A levelling stage in a wafer tool is pushed along by two of these screws, each bearing on the side of a 5 mm steel dowel; 600 are needed a year. Measured along the screw's axis from the dowel's contact point in mid-travel, a bronze bush threaded M6 x 0.75 lies from 3.5 to 9 mm, then an open window to 22.6 mm, then a 5.3 mm hole that runs out to the frame's rear edge at 45.8 mm.

In the window a finger wheel, 7 mm thick with a 5 mm bore and a radial M3 set screw, must be fixed to the screw with about 3 mm free on either side. The screw goes in from the dowel end, through bush and wheel. It travels 3 mm each way under up to 300 N, and a hexagon key from the rear must also turn it. Cleanroom air, greased thread.

Everything behind the thread has to pass through the bush first. An M6 x 0.75 thread is about 5.2 mm inside, so the shank is 4.96 mm, which also suits the wheel's bore and runs in the 5.3 mm hole as a second support.

I turn it from 17-4PH and age it, so that the point and the small key socket keep their shape; stainless needs no plating that could flake. The point is a 3 mm flat with a 45 degree cone behind it. The thread runs from there to 12 mm, which keeps at least 4.5 mm of the bush engaged at either end of travel.

The shoulder at 12 mm locates the wheel, leaving 3.0 mm in front of it and 3.6 behind. A milled flat, 2 mm from the axis and 5 mm long, takes the set screw. The shank ends at 29 mm with a 2.5 mm hexagon, 3.5 mm deep, which leaves 1 mm of wall at its corners.

CAD program (build123d, mm):

```python
"""Adjusting screw."""

from build123d import *

PX = (1, 0, 0)
PY = (0, 1, 0)
PZ = (0, 0, 1)
NZ = (0, 0, -1)
WHEEL_T = 7
SHANK_D = 5
SHANK_L = 17
ADJUSTER_L = 12
ADJUSTER_FLAT = 2
ADJUSTER_TIP = 3
ADJUSTER_KEY = 2.5
ON_FLOOR = (Align.CENTER, Align.CENTER, Align.MIN)


def at(point, way=PZ, turn=0):
    """A place at the point, with its z axis along the way."""
    return Plane(point, x_dir=PY if way[0] else PX, z_dir=way).location * Rot(0, 0, turn)


def block(xs, ys, zs, mode=Mode.ADD):
    with Locations((sum(xs) / 2, sum(ys) / 2, sum(zs) / 2)):
        Box(*(abs(b - a) for a, b in (xs, ys, zs)), mode=mode)


def bore(mouths, way, d, depth, mode=Mode.SUBTRACT):
    with Locations(*[at(mouth, way) for mouth in mouths]):
        Cylinder(d / 2, depth, align=ON_FLOOR, mode=mode)


def turned(outline):
    """A round piece from its (radius, z) outline."""
    with BuildPart() as piece:
        with BuildSketch(Plane.XZ):
            Polygon(*outline, align=None)
        revolve(axis=Axis.Z)
    return piece.part


SOCKET_DEPTH = 3.5


def key_socket(top, across):
    """A broached hexagon, and its pilot hole 1 deeper."""
    with BuildSketch(Plane.XY.offset(top), mode=Mode.PRIVATE) as hexagon:
        RegularPolygon(across / 2, 6, major_radius=False)
    extrude(hexagon.sketch, -SOCKET_DEPTH, mode=Mode.SUBTRACT)
    bore([(0, 0, top)], NZ, across, SOCKET_DEPTH + 1)


ADJUSTER = [(0, 0), (ADJUSTER_TIP / 2, 0), (3, 3 - ADJUSTER_TIP / 2), (3, ADJUSTER_L), (SHANK_D / 2 - 0.02, ADJUSTER_L), (SHANK_D / 2 - 0.02, ADJUSTER_L + SHANK_L - 0.4),
            (SHANK_D / 2 - 0.42, ADJUSTER_L + SHANK_L), (0, ADJUSTER_L + SHANK_L)]

with BuildPart() as screw:
    add(turned(ADJUSTER))
    block((ADJUSTER_FLAT, 3), (-3, 3), (ADJUSTER_L + 1, ADJUSTER_L + WHEEL_T - 1), Mode.SUBTRACT)  # flat for the set screw
    key_socket(ADJUSTER_L + SHANK_L, ADJUSTER_KEY)

result = screw.part
```
